- Removable cover over a service opening in the load deck of a rail cart. Its top must be flush with the deck.
- Opening: 1,100 x 600 mm, corners of 20 mm radius, in 20 mm plate.
- Ledges run under both long edges only, reaching 40 mm into the opening. Each is tapped M10 at 0 and ±450 mm along it, 279 mm from the opening's middle.
- Four stiffeners, 20 mm thick, are welded underneath, crosswise at ±120 and ±360 mm.
- Load: a casting's foot, 10 kN on 100 x 100 mm, anywhere.
- Loads are dragged over it, so nothing may stand up.
- A crane is at hand for lifting it off.

Flush with a 20 mm deck and resting on ledges at its underside, the cover has to be 20 mm plate. It is laser cut from S235 at 1,096 x 596 mm, with 18 mm corners, which leaves a 2 mm gap all round.

The short ends have no ledge, so the worst foot stands outside the last stiffener. That strip is 178 mm wide, 166 at the lifting thread. Over 520 mm between ledges, 10 kN gives 1.3 kN m and 117 MPa, half the yield strength.

Six countersunk M10 screws hold it with their heads flush. The plate weighs about 100 kg, so two M12 threads on the centreline, at ±480 mm, take lifting eyes. Plugs close them in use.

CAD program (CadQuery, mm):

```python
"""Hatch."""

import cadquery as cq

DECK_T = 20
HATCH_L, HATCH_W, HATCH_GAP, HATCH_SCREW_X, HATCH_SCREW_Y, HATCH_EYE_X = 1100, 600, 2, 450, 279, 480
CLEAR = {3: 3.2, 4: 4.5, 5: 5.5, 6: 6.6, 8: 9, 10: 11, 16: 17.5, 20: 22}  # ISO 273
SINK = {6: 13.5, 10: 22.5}  # ISO 10642 heads


def pair(x, y=0):
    return [(-x, y), (x, y)]


HATCH_SCREWS = [(k * HATCH_SCREW_X, s * HATCH_SCREW_Y) for s in (-1, 1) for k in (-1, 0, 1)]

hatch = (
    cq.Workplane("XY")
    .rect(HATCH_L - 2 * HATCH_GAP, HATCH_W - 2 * HATCH_GAP)
    .extrude(DECK_T)
    .edges("|Z")
    .fillet(20 - HATCH_GAP)
    .workplane(offset=DECK_T, origin=(0, 0, 0))
    if False
    else cq.Workplane("XY")
    .box(HATCH_L - 2 * HATCH_GAP, HATCH_W - 2 * HATCH_GAP, DECK_T, centered=(True, True, False))
    .edges("|Z")
    .fillet(20 - HATCH_GAP)
    .faces(">Z")
    .workplane(origin=(0, 0, DECK_T))
    .pushPoints(pair(HATCH_EYE_X))
    .hole(12)  # M12 for lifting eyes, plugged in use
    .faces(">Z")
    .workplane(origin=(0, 0, DECK_T))
    .pushPoints(HATCH_SCREWS)
    .cskHole(CLEAR[10], SINK[10], 90)
)

result = hatch
```
